This fixed axle carries one roller of a walking treadmill, and 40 are made a year. Measured from its middle, two 6204 bearings (20 mm bore) sit at 319 mm to each side. The axle's ends rest on flat fork ledges 20 mm wide, centred at 344 mm, between side beams 708 mm apart. An M8 screw passes through each fork at axle height, along the machine, and must pull its end of the axle outward to tension and steer the belt. Each bearing may load the axle with 1,700 N downward and 1,600 N along the machine. The axle doesn't turn, and must lift straight out for a belt change.

Since the bearings turn and the axle stands still, it can be one plain diameter: bright 20 mm C45 bar, ground so that it measures 19.96 mm once plated, which slides through the bearings by hand. It is sawn to 706 mm, which leaves 1 mm at each side beam.

The tension screws need something to pull on. An M8 thread straight through the bar at 344 mm from the middle does this without a separate block, and the axle still lifts out once the screws are withdrawn.

Each bearing's load acts 25 mm inboard of its support, so between the bearings the bar bends with 40 N m along the machine and 43 N m downward, 58 N m together. That is about 75 MPa, which C45 bears comfortably. The threaded holes lie at the supports, where little bending is left. Zinc plating keeps rust off.

The bar is strong enough, but it bends too far for 6204 bearings. Over the 638 mm between them, the 58 N m tilt it by about 0.65° in each, and a 6204 allows only about 0.17°, so they would wear out early. The roller's designer is therefore asked to fit self-aligning 1204 bearings instead, which have the same 20 mm bore, 47 mm outside and 14 mm width and allow 2° or more. The two loads on a bearing make 2,330 N together, within a 1204's static rating of about 2,600 N. These bearings come without seals, so the request includes a grease packing and a dust shield in the 8 mm between each bearing and its fork. The plain 20 mm bar suits them.

The model, in build123d:

```python
"""Roller axle."""

from build123d import *

TREAD_W = 820
STRIP_T = 3
SIDE_BEAM = (50, 150, 5)
END_T = 3
BEAM_OUT = TREAD_W / 2 - STRIP_T - END_T
BEAM_IN = BEAM_OUT - SIDE_BEAM[0]
AXLE_D = 20
AXLE_BLOCK_T = 20
FORK_Y = BEAM_IN - AXLE_BLOCK_T / 2
UP, DOWN = (Align.CENTER, Align.CENTER, Align.MIN), (Align.CENTER, Align.CENTER, Align.MAX)
CUT = Mode.SUBTRACT
ORIGIN = [(0, 0)]


def grid(xs, ys):
    return [(x, y) for x in xs for y in ys]


def both(v):
    return -v, v


def facing(at, z, x=None):
    """A place whose z points that way."""
    return Location(Plane(origin=at, z_dir=z, x_dir=x))


def mouths(face, level, spots):
    """Places on a face such as "+X"; spots are the two other coordinates, in the order x, y, z."""
    k = "XYZ".index(face[1])
    out = [int(face[0] + "1") * (i == k) for i in range(3)]
    return [facing((*p[:k], level, *p[k:]), out) for p in spots]


def drill(face, level, spots, d, depth):
    with Locations(*mouths(face, level, spots)):
        Cylinder(d / 2, depth, align=DOWN, mode=CUT)


def disc(d, z0, z1, spots=ORIGIN, mode=Mode.ADD):
    with Locations(*[(*p, z0) for p in spots]):
        Cylinder(d / 2, z1 - z0, align=UP, mode=mode)


with BuildPart() as axle:
    disc(AXLE_D - 0.04, *both(BEAM_IN - 1))
    drill("+X", AXLE_D / 2, grid([0], both(FORK_Y)), 8, AXLE_D)

result = axle.part
```
